This part ties the two fixed wheel axles of a robotic mower to its chassis. From the ground under their middle (x rearward, z up), the chassis' underside is at z 83, with 4.2 mm screws at (-20, ±54) and (39, ±49); its flanks rise from there about 73 mm either side of the middle. The axles lie at z 105, with 14 mm shanks from y 84 to 112, held down by caps with screws at (±14.5, ±103); the wheels' hubs turn from y 114 outward. Steel plates, 4 mm thick from y 90.2 and up to 47.3 mm wide, bring in each motor's 6 N m. A wheel may carry all 104 N, at y 174. Cables run inward from the axles' ends, a screwdriver must reach (20, ±54), and toes must not get from behind to blades that pass at x -69; beyond y ±55 the walls of the cutter's guard stop them. Keep 30 mm off the ground. Wet grass; 100,000 a year.

Clamping force, torque and bending meet here, so the material is PA6 with 30 % glass, injection moulded with 3.5 mm walls and ribs.

A tray lies under the chassis, and an open arm runs out to each axle. The arms end at the axle's centre line, so axle and steel plate drop in from above. Ribs stand on both sides of each plate, and its edges seat against the arm's walls. The open tops also leave the cables' way inward free.

At peak, both motors twist the part with 12 N m. The screws stand 59 mm apart, so one pair holds 203 N.

The weakest place is where an arm passes under the chassis' flank, only 11 mm deep. With all the weight on one wheel it sees about 104 N x 101 mm / 210 mm³ = 50 MPa. A harder blow closes the 0.3 mm gap above, and the arm then leans on the flank.

Six fins, 16 mm apart, reach down to z 37 and bar the way to toes between the guard's walls.

The model, in CadQuery:

```python
"""Axle member. Ties both wheel axles to the chassis; its ends are the lower halves of their clamps."""

import math
import cadquery as cq

SIDES = (-1, 1)
TUB_WALL = 3.5
BIG = 4.2  # thread-forming screws
CLEAR = {BIG: 4.6}
TUB = [(-416, 0, 130, 2, 7), (-414, 48, 130, 2, 7), (-408, 90, 130, 2, 7), (-396, 120, 128, 2, 7), (-378.5, 148, 127, 2, 6), (-354, 171.5, 127, 2, 7),
       (-323, 189.5, 130, 2, 10), (-275, 199.5, 138, 3, 13), (-222, 203, 145, 3, 14), (-184, 202, 150, 3, 14), (-161.5, 193, 155, 3, 12),
       (-144.5, 171, 166, 3, 7), (-127.5, 143, 176, 3, 4), (-109, 121, 182, 4, 4), (-78, 107.5, 184, 6, 4), (-10, 89.5, 190, 8, 4),
       (50, 73.5, 195, 7, 4), (112, 56.5, 200, 5, 4)]
SKIRT_Z = 54
KNEE_Z = 88
TAIL_Z = 83
SHELL_SCREWS = [(x, s * y, z) for s in SIDES for x, y, z in ((-346, 139, 146), (-262, 165, 160), (-190, 163, 168), (20, 54, 205))]
AXLE_Z = 105
AXLE_FLATS = (90, 107)
ARM_HALF, ARM_Z = 27, 72  # half width and underside of the axle member's arms
PLATE_Y, PLATE_T = AXLE_FLATS[0] + 0.2, 4  # the steel plate that takes a motor's torque
TAIL_FIN, TAIL_FINS, FIN_PITCH = [(2, 66), (24, 37), (45, 37), (50, 81)], 6, 16  # comb under the axle member: (x, z) of a fin
MEMBER_SCREWS = [(x, s * y) for s in SIDES for x, y in ((-20, 54), (39, 49))]
CAP_SCREWS = [(s * 14.5, 103) for s in SIDES]


def tan(degrees):
    return math.tan(math.radians(degrees))


def rect(x0, x1, y0, y1, radius=0.0):
    return [(x0, y0, radius), (x1, y0, radius), (x1, y1, radius), (x0, y1, radius)]


def outline(corners, grow=0.0, z=0.0):
    """A closed wire of lines and corner arcs, from counterclockwise corners moved outward by grow."""
    points, stops = [cq.Vector(c[0], c[1], z) for c in corners], []
    for k, corner in enumerate(corners):
        a = (points[k] - points[k - 1]).normalized()
        b = (points[(k + 1) % len(points)] - points[k]).normalized()
        p = points[k] + cq.Vector(a.y + b.y, -a.x - b.x, 0) * (grow / (1 + a.dot(b)))
        radius = corner[2] if len(corner) > 2 else 0
        if radius:
            radius = max(radius + grow, 0.2)
        half = math.acos(max(-1, min(1, a.dot(b)))) / 2
        reach = radius * math.tan(half)
        middle = p + (b - a).normalized() * (radius * (1 / math.cos(half) - 1)) if radius else None
        stops.append((p - a * reach, middle, p + b * reach))
    edges = []
    for (start, middle, end), following in zip(stops, stops[1:] + stops[:1]):
        if middle:
            edges.append(cq.Edge.makeThreePointArc(start, middle, end))
        edges.append(cq.Edge.makeLine(end, following[0]))
    return cq.Wire.assembleEdges(edges)


def stack(corners, levels):
    """A solid through one outline at several (height, grow) levels."""
    return cq.Workplane(obj=cq.Solid.makeLoft([outline(corners, grow, z) for z, grow in levels], True))


def prism(corners, z0, z1, grow=0.0, draft=1.0):
    """An extrusion that has its size at z0 and narrows toward z1 by the draft."""
    return stack(corners, [(z0, grow), (z1, grow - abs(z1 - z0) * tan(draft))])


def post(x, y, z0, z1, d, draft=0.0):
    """A round boss or hole, d across at z0, narrowing toward z1 by the draft."""
    base = cq.Workplane(origin=(x, y, z0)).circle(d / 2)
    if not draft:
        return base.extrude(z1 - z0)
    return base.workplane(offset=z1 - z0).circle(d / 2 - abs(z1 - z0) * tan(draft)).loft(ruled=True)


def rib(a, b, z0, z1, thick, draft=0.5):
    """A straight wall along x or y from a to b, so thick at z0."""
    dx, dy = (b[0] - a[0]) or thick, (b[1] - a[1]) or thick
    drawn_in = 2 * abs(z1 - z0) * tan(draft)
    return (
        cq.Workplane(origin=((a[0] + b[0]) / 2, (a[1] + b[1]) / 2, z0))
        .rect(dx, dy)
        .workplane(offset=z1 - z0)
        .rect(dx - drawn_in, dy - drawn_in)
        .loft(ruled=True)
    )


def rod(y0, y1, d):
    """A cylinder on the axle's line."""
    return cq.Workplane("XZ", origin=(0, y0, AXLE_Z)).circle(d / 2).extrude(y0 - y1)


def mirrored(shape):
    return shape.mirror("XZ")


def gathered(parts):
    """The solids of several parts on one stack."""
    return cq.Workplane().newObject([s for part in parts for s in part.solids().vals()])


def chords(points):
    run = [0.0]
    for a, b in zip(points, points[1:]):
        run.append(run[-1] + (b - a).Length)
    return run


def sampled(points, run, parts=2):
    """Points, tangents and parameters along a spline through the points."""
    curve = cq.Edge.makeSpline(points, parameters=run)
    marks = [a + (b - a) * k / parts for a, b in zip(run, run[1:]) for k in range(parts)] + run[-1:]
    return [curve.positionAt(u, mode="parameter") for u in marks], [curve.tangentAt(u, mode="parameter") for u in marks], marks


def tub_ring(z, inset):
    """The chassis wall's outline at one height."""
    line = [cq.Vector(x, y, 0) for x, y, *_ in TUB]
    whole = [cq.Vector(p.x, -p.y, 0) for p in line[:0:-1]] + line
    run, row = chords(whole), []
    for p, way, (_, _, top, lean, tuck) in zip(whole, sampled(whole, run, 1)[1], TUB[:0:-1] + TUB):
        drawn_in = (top - max(z, KNEE_Z)) * tan(lean) + tuck * max(KNEE_Z - z, 0) / (KNEE_Z - SKIRT_Z)
        row.append(p + cq.Vector(way.y, -way.x, 0) * drawn_in + cq.Vector(0, 0, z))
    points, ways, marks = sampled(row, run)
    row = [p + cq.Vector(w.y, -w.x, 0) * inset for p, w in zip(points, ways)]
    return cq.Wire.assembleEdges([cq.Edge.makeSpline(row, parameters=marks), cq.Edge.makeLine(row[-1], row[0])])


def tub(inset=0.0):
    """The chassis as a solid block, or what lies so far inside its wall."""
    return cq.Workplane(obj=cq.Solid.makeLoft([tub_ring(z, inset) for z in (SKIRT_Z + inset, KNEE_Z, 230)], True))


def axle_collar(inset):
    block = prism(rect(-30, 30, 85, 113 - inset), AXLE_Z + bool(inset), AXLE_Z - 30, draft=1.5)
    return rod(92, 115, 50 - 2 * inset).intersect(block)


def axle_ribs(reach):
    """Ribs that bed the axle; two of them flank the torque plate."""
    inner, outer, end = PLATE_Y - 1.3, PLATE_Y + PLATE_T + 1.3, AXLE_FLATS[1] - 1.5
    cross = [rib((-26, y), (26, y), AXLE_Z, reach, 2, -0.5) for y in (inner, outer)] + [rib((-12, end), (12, end), AXLE_Z, reach, 2.6, -0.5)]
    return [*cross, rib((0, outer), (0, 112), AXLE_Z, reach, 2.4, -0.5)]


def axle_bed():
    """The axle's shank, as the clamp halves see it."""
    return [rod(80, AXLE_FLATS[1], 2 * SHANK[0]), rod(AXLE_FLATS[1], 116, 15.4)]


def member_body(inset=0.0):
    profile = outline([(-57, TAIL_Z + 4), (-50, 65, 14), (46, 65, 14), (52, TAIL_Z + 4)], -inset)
    belly = cq.Workplane().add(profile).toPending().extrude(120, both=True).rotate((0, 0, 0), (1, 0, 0), 90)
    tray = belly.intersect(prism([(-60, -86, 4), (56, -60, 4), (56, 60, 4), (-60, 86, 4)], TAIL_Z + bool(inset), 60, -inset, 3))
    arm = stack(rect(-ARM_HALF, ARM_HALF, 50, 103, 5), [(ARM_Z + inset, -8 - inset * 0.4), (80 + inset * 0.4, -0.6 - inset), (AXLE_Z + bool(inset), -inset)])
    arm = arm.union(axle_collar(inset))
    return tray.union(arm).union(mirrored(arm))


SHANK = (7, 84, 112)  # the axle's shank: radius, from y, to y

member = member_body()

# the fins keep toes from the blades
side = cq.Workplane("XZ").polyline([*TAIL_FIN, (TAIL_FIN[0][0], TAIL_FIN[-1][1])]).close().extrude(60, both=True)
fins = [side.intersect(rib((0, y), (52, y), TAIL_Z, 35, 3.1, 0.6)) for y in (FIN_PITCH * (k - (TAIL_FINS - 1) / 2) for k in range(TAIL_FINS))]
member = member.union(gathered(fins)).cut(member_body(TUB_WALL))

fittings = axle_ribs(60) + [post(x, y, AXLE_Z, 60, 13, -0.5) for x, y in CAP_SCREWS]
fittings += [mirrored(f) for f in fittings] + [post(x, y, TAIL_Z, 60, 14, -1) for x, y in MEMBER_SCREWS]
fittings += [rib((x, -80), (x, 80), TAIL_Z, 60, 2, -0.5) for x in (-35, 6)] + [rib((-60, y), (60, y), TAIL_Z, 60, 2, -0.5) for y in (-22, 22)]
inside = member_body(TUB_WALL / 2)
member = member.union(gathered([inside.intersect(f) for f in fittings]))

seat = cq.Workplane(origin=(0, 0, TAIL_Z)).box(80, 240, AXLE_Z + 5 - TAIL_Z, centered=(True, True, False))
member = member.cut(tub(-0.3).intersect(seat))

holes = axle_bed() + [post(x, y, AXLE_Z - 3.5, 60, 8.4, -0.5) for x, y in CAP_SCREWS] + [post(x, y, AXLE_Z, 95, CLEAR[BIG]) for x, y in CAP_SCREWS]
member = member.cut(gathered(holes + [mirrored(h) for h in holes]))
member = member.cut(gathered([post(x, y, TAIL_Z - 3, 60, 8.8, -1) for x, y in MEMBER_SCREWS] + [post(x, y, TAIL_Z, 75, CLEAR[BIG]) for x, y in MEMBER_SCREWS]))
member = member.cut(gathered([post(x, y, 60, 78, 10) for x, y, _ in SHELL_SCREWS if x > 0] + [post(x, 0, 60, 69, 6) for x in (-20, 24)]))

result = member
```
